A robot's processor and radio live in a low box on its aluminium deck, and this part forms the sides and rear of that box. From the robot's middle, the arm's base ends 12 mm behind; the modules reach up to 88 mm to each side and 106 mm back, and the deck begins to slope at 205 mm back. The rear must take four 16 mm sockets with 21 mm flanges and a 16 mm stop button with a 40 mm head that a gloved hand can hit. The folded arm passes about 80 mm above the deck. A screwed cover with M3 screws at the sides closes the top on a foam seal. The box must keep out rain; 25 a year.

For 25 boxes a year, one bent strip is the cheapest way round three sides. It is 1.5 mm 5052-H32, laser cut with all its holes and bent four times by 45 degrees, at 1.5 mm inside radius. The slanted rear corners are 24 mm each way. The foot is welded to the deck, so no seal is needed there.

The box is 196 mm wide and ends 168 mm behind the middle, which leaves cable room behind the modules and stays on the level deck.

Two stacked sockets set the height. Their centres are 15 and 39 mm up, which leaves 3 mm between the flanges, so the wall is 50.5 mm high. The stop button stands 31 mm up, with its head clear of the deck. All five holes are 16.2 mm. Four 4.2 mm holes in the sides take M3 clinch nuts for the cover.

The part in OpenSCAD (millimetres):

```openscad
// Box wall.

$fn = 96;

SKIN_T = 2.5;
WALL_TOP = 156.5;
DECK_Z = WALL_TOP + SKIN_T;
PANEL_HOLE = 16.2;  // GX16 sockets and 16 mm stop button
BASE_Y = [-10, 212];
BOX_T = 1.5;
BOX_X = 98;
BOX_REAR = -168;
BOX_CORNER = 24;
BOX_TOP = 213;
BOX_R = 1.5;
BOX_GASKET_T = 3;
BOX_SQUEEZE = 1;
BOX_BOLT_Y = [-30, -128];
BOX_BOLT_Z = 192;
STOP_AT = [-14, 190];
SOCKETS = [[-56, 198], [-56, 174], [30, 182], [56, 182]];
CLINCH = 4.2;  // hole of an M3 self-clinching nut

BASE_OVERHANG = 2;
BOX_FRONT = BASE_Y[0] - BASE_OVERHANG - 0.5;
BOX_H = BOX_TOP - BOX_T - (BOX_GASKET_T - BOX_SQUEEZE) - DECK_Z;

eps = 0.01;

// The space inside the bends, run on past the open front.
module core() {
    front = BOX_FRONT + 2 * (BOX_R + BOX_T);
    offset(delta = -(BOX_R + BOX_T))
        polygon([
            [-BOX_X, front],
            [-BOX_X, BOX_REAR + BOX_CORNER],
            [-BOX_X + BOX_CORNER, BOX_REAR],
            [BOX_X - BOX_CORNER, BOX_REAR],
            [BOX_X, BOX_REAR + BOX_CORNER],
            [BOX_X, front]
        ]);
}

// The section of the bent sheet, open at the front.
module folded() {
    difference() {
        offset(r = BOX_R + BOX_T) core();
        offset(r = BOX_R) core();
        translate([-BOX_X - 1, BOX_FRONT])
            square([2 * BOX_X + 2, 4 * (BOX_R + BOX_T)]);
    }
}

// A hole through the sheet, along +z from its outer face.
module plain(d) {
    translate([0, 0, -eps])
        cylinder(h = BOX_T + 2 * eps, d = d);
}

module wall() {
    difference() {
        linear_extrude(BOX_H) folded();

        // stop button and sockets
        for (p = concat([STOP_AT], SOCKETS))
            translate([p[0], BOX_REAR, p[1] - DECK_Z])
                rotate([-90, 0, 0])
                    plain(PANEL_HOLE);

        // self-clinching nuts
        for (u = [-1, 1], y = BOX_BOLT_Y)
            translate([u * BOX_X, y, BOX_BOLT_Z - DECK_Z])
                rotate([0, -u * 90, 0])
                    plain(CLINCH);
    }
}

wall();
```
